Cover the end of a servo motor that lies in a welding robot's shoulder. Datum: the motor's axis and the casting's flat sealing face; angles run from forward toward up.

The motor is 110 mm across and stands 99 mm out of the face. The face follows a circle of radius 101, with a lobe 110 mm wide that reaches 158 mm from the axis at 240°. The motor's plugs point into that lobe, up to 78 mm from the axis, and their leads go back into the casting there.

There are five M4 threads: three at radius 95.5, at 0°, 90° and 170°, and two that are 112 mm along the lobe and 49.5 mm to either side of its middle. Screws clamp on ø5.6 × 5.3 mm sleeves; a foam gasket closes to 1.3 mm. Expect spatter, dust, splashes and the odd knock. Yearly need: 400.

The cap is a closed shell that has to follow a round face with a lobe, so it is injection-moulded, in PC-ABS V0 because of the spatter. It comes out of a plain two-part mould: walls have 1° of draft and every hole runs along the draw.

It is 104 mm high with a 3 mm wall. On the closed gasket its inside stands 104 − 3 + 1.3 = 102.3 mm off the casting, 3.3 mm clear of the motor.

The wall runs down almost at the rim, where it would cover the screws. Five flutes, 9 mm wide at the rim and wider above, let the 7 mm screw heads and a straight key in from outside. The wall bends round each flute, so the room inside stays closed.

At the screws the rim is 4 mm thick, the sleeve's 5.3 mm less the gasket's 1.3. The ø5.7 holes pass the sleeves, which take the clamping force. The outer edge has a 6 mm radius and the inner one 3 mm, which keeps the wall even.

The model, in FreeCAD:

```python
"""J2 motor cap.

x runs forward and y up; the motor's axis stands at (170, 488). The rim's underside lies on z = 0, which is 1.3 mm off the casting's face
on the closed gasket, and the cap rises from there toward -z.
"""

import math
import FreeCAD as App
import Part
from FreeCAD import Vector

J2_HEIGHT = 488
J2_AHEAD = 170
DRAFT = 1  # degrees, on the walls and flutes; the rim's outer edge has 0.6
COVER_WALL = 3
SLEEVE_HOLE = 5.7


def polar(r, degrees, centre=(0, 0)):
    return centre[0] + r * math.cos(math.radians(degrees)), centre[1] + r * math.sin(math.radians(degrees))


def arcs(outline, inset=0.0):
    """Each corner as (centre, radius, angle of the normal at its start, angle turned), with the outline moved in by inset."""
    normals = [math.degrees(math.atan2(b[1] - a[1], b[0] - a[0]) - math.acos((a[2] - b[2]) / math.dist(a[:2], b[:2])))
               for a, b in zip(outline, outline[1:] + outline[:1])]
    found = []
    for (u, v, r), start, end in zip(outline, normals[-1:] + normals[:-1], normals):
        turn = (end - start) % 360 if r > 0 else -((start - end) % 360)
        found.append(((u, v), r - inset, start, turn))
    return found


def section(outline, inset, z):
    """The outline as a wire at height z."""
    points = [[Vector(*polar(r, start + turn * k / 2, centre), z) for k in range(3)] for centre, r, start, turn in arcs(outline, inset)]
    edges = []
    for this, following in zip(points, points[1:] + points[:1]):
        edges += [Part.Arc(*this).toShape(), Part.makeLine(this[2], following[0])]
    return Part.Wire(edges)


def drafted(outline, start, end, inset=0.0, draft=DRAFT):
    """A prism from start to end along z that narrows toward -z. The outline, moved in by inset, holds at z = 0."""
    slope = math.tan(math.radians(draft))
    return Part.makeLoft([section(outline, inset - slope * z, z) for z in (start, end)], True, True)


def rim_edges(part, height):
    """The edges that lie at this height."""
    return [e for e in part.Edges if all(abs(v.Z - height) < 1e-3 for v in e.Vertexes)]


BARREL_R = 102
LOBE_ANGLE, LOBE_LENGTH, LOBE_HALF = 240, 158, 55
J2_CIRCLE = (J2_AHEAD, J2_HEIGHT)


def lobe(along, across):
    """A point of the lobe that leads the J2 motor's leads down into the turret."""
    return polar(across, LOBE_ANGLE + 90, polar(along, LOBE_ANGLE, J2_CIRCLE))


J2_CAP = [(*J2_CIRCLE, BARREL_R - 1), (*lobe(98, -LOBE_HALF - 22), -22), (*lobe(LOBE_LENGTH - 22, 22 - LOBE_HALF), 22),
          (*lobe(LOBE_LENGTH - 22, LOBE_HALF - 22), 22), (*lobe(98, LOBE_HALF + 22), -22)]
J2_CAP_SCREWS = [(polar(BARREL_R - 6.5, a, J2_CIRCLE), a) for a in (0, 90, 170)] + [(lobe(112, s * (LOBE_HALF - 5.5)), LOBE_ANGLE + s * 90) for s in (-1, 1)]
COVER_HEIGHT, COVER_EDGE, COVER_STEP = 104, 6, 0.4
COVER_FLANGE = 4


def dome(wall):
    """The raised part of a cover; with a wall, the room inside it."""
    top = wall - COVER_HEIGHT
    raised = drafted(J2_CAP, 0, top, inset=COVER_STEP + wall)
    raised = raised.makeFillet(COVER_EDGE - wall, rim_edges(raised, top))
    for spot, angle in J2_CAP_SCREWS:
        raised = raised.cut(drafted([(*spot, 4.5), (*polar(15, angle, spot), 4.5)], 1, top - 1, inset=-wall, draft=-DRAFT))
    return raised.removeSplitter()


def cover_outside():
    flange = drafted(J2_CAP, 0, -COVER_FLANGE, draft=0.6)
    return flange.fuse(dome(0)).removeSplitter()  # a cap's wall runs down to its rim


def cover_pins():
    """The holes, as the core's pins form them."""
    return [Part.makeCone(SLEEVE_HOLE / 2 + 0.1, SLEEVE_HOLE / 2, COVER_FLANGE, Vector(*spot, 0), Vector(0, 0, -1)) for spot, _ in J2_CAP_SCREWS]


shell = cover_outside().cut(dome(COVER_WALL))
for pin in cover_pins():
    shell = shell.cut(pin)

result = shell.removeSplitter()
Part.show(result)
```
